On the side of a servo motor the power lead has to come out, sealed to IP67. Please design the housing for it. Zero is the middle of a flat 44 x 37 seat on the frame, the longer side across the motor.

- M3 threads, 4.2 deep, at ±18 across and ±12.5 along the motor. They are taken with M3 x 8 screws that carry 1 mm of washers.
- Gasket: 1.5 mm nitrile sheet, to be squeezed by 20%.
- The lead is 7 mm thick and leaves along the motor. A rubber bush seals it, with a flange 14 wide, 8.8 high and 2.5 thick, and a neck of 4.5 mm radius that passes the wall.
- Behind the bush a clamp on the sheath, 5 long and 14 over its ears, must find a stop when the lead is pulled.
- Inside, three 1.8 mm cores turn into the frame at -11.5, and an earth core lies in a loop beside them.

It may stand 17 mm above the seat. The cores carry 200 V. Tools open straight, without slides. 6,000 a year.

The housing encloses live cores, so it is moulded in flame-retardant PBT with glass fibre.

The lead sets the height: its bush, 8.8 mm high, is squeezed into 8.6 mm, and with a 1.5 mm roof and the 1.2 mm gasket the top is 11.3 mm above the seat. The flanks slope down to the sides.

The room is 23.4 wide and 32.4 long. The notch for the bush opens toward the frame, so the core forms room and notch together and the mould needs no slide. The notch's radius is 4.2 mm, which squeezes the 4.5 mm neck. A 2 mm rib inside traps the bush's flange against the end wall; its own notch passes the sheath but not the clamp's ears, so it takes the pull.

The screws sit in recesses on a 2.4 mm flange, outside the room. Under each, a 6.2 mm foot stands 1.2 mm high and bears on the frame, so the gasket gets its 20% and the plastic isn't bent.

CAD program (OpenSCAD, mm):

```openscad
// Power outlet. z = 0 lies on the gasket; the lead leaves toward +y.

$fn = 96;
eps = 0.01;

DRAFT_IN = 3;
DRAFT_PLASTIC = 0.6;
M3_HOLE_D = 3.4;
GASKET_GAP = 1.2;
OUTLET_W = 43;
OUTLET_TOP_W = 20;
OUTLET_H = 10.1;
OUTLET_SIDE_H = 3.6;
OUTLET_L = 36;
OUTLET_WALL = 1.8;
OUTLET_ROOF = 1.5;
OUTLET_ROOM_W = 23.4;
OUTLET_FLANGE_T = 2.4;
OUTLET_SCREWS = [36, 25];
PAD_R = 3;
OUTLET_FOOT_D = 6.2;
OUTLET_RIB_T = 2;
BUSH_FLANGE_T = 2.5;
POWER_LEAD_D = 7;
POWER_LEAD_H = (OUTLET_H - OUTLET_ROOF) / 2;

function polar(r, angle) = [r * cos(angle), r * sin(angle)];

// How far a drafted wall leans over a height.
function lean(height, draft) = height * tan(draft);

OUTLET_HOLES = [for (p = [[1, 1], [-1, 1], [-1, -1], [1, -1]])
    [p.x * OUTLET_SCREWS.x / 2, p.y * OUTLET_SCREWS.y / 2]];

// A block with rounded corners, narrower toward the top if the draft is positive.
module drafted_block(w, l, r, h, draft) {
    hull()
        for (x = [-1, 1], y = [-1, 1])
            translate([x * (w / 2 - r), y * (l / 2 - r), 0])
                cylinder(h = h, r1 = r, r2 = r - lean(h, draft));
}

// Across the outlet: a flat top and two sloping flanks.
module outlet_section(inset) {
    rotate([90, 0, 0])
        linear_extrude(2 * OUTLET_L, center = true)
            polygon([
                [OUTLET_W / 2, -1],
                [OUTLET_W / 2, OUTLET_SIDE_H - inset],
                [OUTLET_TOP_W / 2, OUTLET_H - inset],
                [-OUTLET_TOP_W / 2, OUTLET_H - inset],
                [-OUTLET_W / 2, OUTLET_SIDE_H - inset],
                [-OUTLET_W / 2, -1]
            ]);
}

// A round-topped notch about the power lead, open toward the frame.
module lead_notch(r, y, length) {
    flare = 6;
    p = polar(r, flare);
    foot = p.x + lean(POWER_LEAD_H + p.y + eps, flare);
    translate([0, y, 0])
        rotate([90, 0, 0])
            linear_extrude(length)
                polygon(concat(
                    [[-foot, -eps], [foot, -eps]],
                    [for (i = [0:48])
                        [0, POWER_LEAD_H] + polar(r, flare + i * (180 - 2 * flare) / 48)]
                ));
}

BUSH_Y = OUTLET_L / 2 - OUTLET_WALL;  // inner face of the wall that the lead passes
BUSH_NOTCH_R = POWER_LEAD_H - 0.1;

// The rib between the two parts of the room, thicker toward the roof.
module outlet_rib() {
    low = OUTLET_RIB_T / 2 - lean(1, DRAFT_PLASTIC);
    high = OUTLET_RIB_T / 2 + lean(OUTLET_H, DRAFT_PLASTIC);
    translate([0, BUSH_Y - BUSH_FLANGE_T - OUTLET_RIB_T / 2, 0])
        rotate([90, 0, 90])
            linear_extrude(OUTLET_W, center = true)
                polygon([[-low, -1], [low, -1], [high, OUTLET_H], [-high, OUTLET_H]]);
}

// The hollow of the outlet, with the rib that holds the bush against the end wall and stops the lead's clamp ring.
module outlet_room() {
    intersection() {
        difference() {
            translate([0, 0, -eps])
                drafted_block(OUTLET_ROOM_W, 2 * BUSH_Y, 1, OUTLET_H, DRAFT_PLASTIC);
            outlet_rib();
        }
        outlet_section(OUTLET_ROOF);
    }
    lead_notch(POWER_LEAD_D / 2 + 0.1, BUSH_Y - 1, BUSH_FLANGE_T + OUTLET_RIB_T);
    lead_notch(BUSH_NOTCH_R, OUTLET_L / 2 + eps, OUTLET_WALL + 1 + eps);
}

module outlet() {
    difference() {
        union() {
            difference() {
                intersection() {
                    drafted_block(OUTLET_W, OUTLET_L, PAD_R, OUTLET_H + 1, DRAFT_PLASTIC);
                    outlet_section(0);
                }
                // Recesses for the four screws
                for (side = [-1, 1])
                    translate([side * (OUTLET_ROOM_W / 2 + OUTLET_WALL + OUTLET_L / 2), 0, OUTLET_FLANGE_T])
                        drafted_block(OUTLET_L, 2 * BUSH_Y, 1.5, OUTLET_H, -DRAFT_PLASTIC);
                outlet_room();
            }
            // Feet that pass the gasket and take the screws' force
            for (p = OUTLET_HOLES)
                translate([p.x, p.y, -GASKET_GAP])
                    cylinder(h = GASKET_GAP + eps,
                             r1 = OUTLET_FOOT_D / 2 - lean(GASKET_GAP, DRAFT_IN),
                             r2 = OUTLET_FOOT_D / 2 + lean(eps, DRAFT_IN));
        }
        for (p = OUTLET_HOLES)
            translate([p.x, p.y, 0])
                cylinder(h = 4 * OUTLET_FLANGE_T, d = M3_HOLE_D, center = true);
    }
}

outlet();
```
